A belt drive is tensioned by sliding its gearbox plate under a fixed plate. We need the link between the tension screw and the sliding plate.

Heights count from the sliding plate's underside. That plate is 14 mm thick and has a 12 H7 hole; the gearbox's flange partly covers the hole from below. The fixed plate lies from 14 to 31, with a slot 13 mm wide that allows 3 mm of travel each way. An M6 screw comes in horizontally along the slot at 22.5.

Allow for a pull of 2.9 kN. Nothing may stand above 31. The link is dropped in from above after the plates are in place. One per unit, 300 units a year.

A plain round post can be dropped through both plates and turned until its thread faces the screw. I turn it from C45 bar, 11.95 mm across for an easy fit in the hole. The gearbox's flange keeps it from falling through.

It is 30 mm long and ends 1 mm below the fixed plate's top. The M6 thread goes right through at 22.5 mm, two screw diameters long.

The pull acts 8.5 mm above the sliding plate, where the post bends most: 2,900 × 8.5 / 167.5 = 147 MPa, which C45 bears. The cross hole lies at the load itself, away from that section. Chamfers of 0.5 mm help it into the hole.

The model, in FreeCAD:

```python
"""Tension post."""

import FreeCAD as App
import Part
from FreeCAD import Vector

FIT = 0.05  # play of spigots and sliding fits, taken off the shaft
EDGE = 0.5  # lead-in chamfer
EDGE_HOLE_Z = 8.5
MOUNT_T = 14
POST_D = 12
POST_L = 30


def tapped(d, depth):
    """A countersunk tapped hole, down from z = 0."""
    bore = Part.makeCylinder(d / 2, depth - EDGE, Vector(0, 0, -depth))
    # the countersink runs on above z = 0, clear of the round skin
    sink = Part.makeCone(d / 2, d / 2 + 2 * EDGE, 2 * EDGE, Vector(0, 0, -EDGE))
    return bore.fuse(sink)


post = Part.makeCylinder((POST_D - FIT) / 2, POST_L)
post = post.makeChamfer(EDGE, [e for e in post.Edges if isinstance(e.Curve, Part.Circle)])

hole = tapped(6, POST_D + 1)
# Z points outward along +X
hole.Placement = App.Placement(
    Vector((POST_D - FIT) / 2, 0, MOUNT_T + EDGE_HOLE_Z),
    App.Rotation(Vector(1, 1, 1), 120),
)

result = post.cut(hole)
Part.show(result)
```
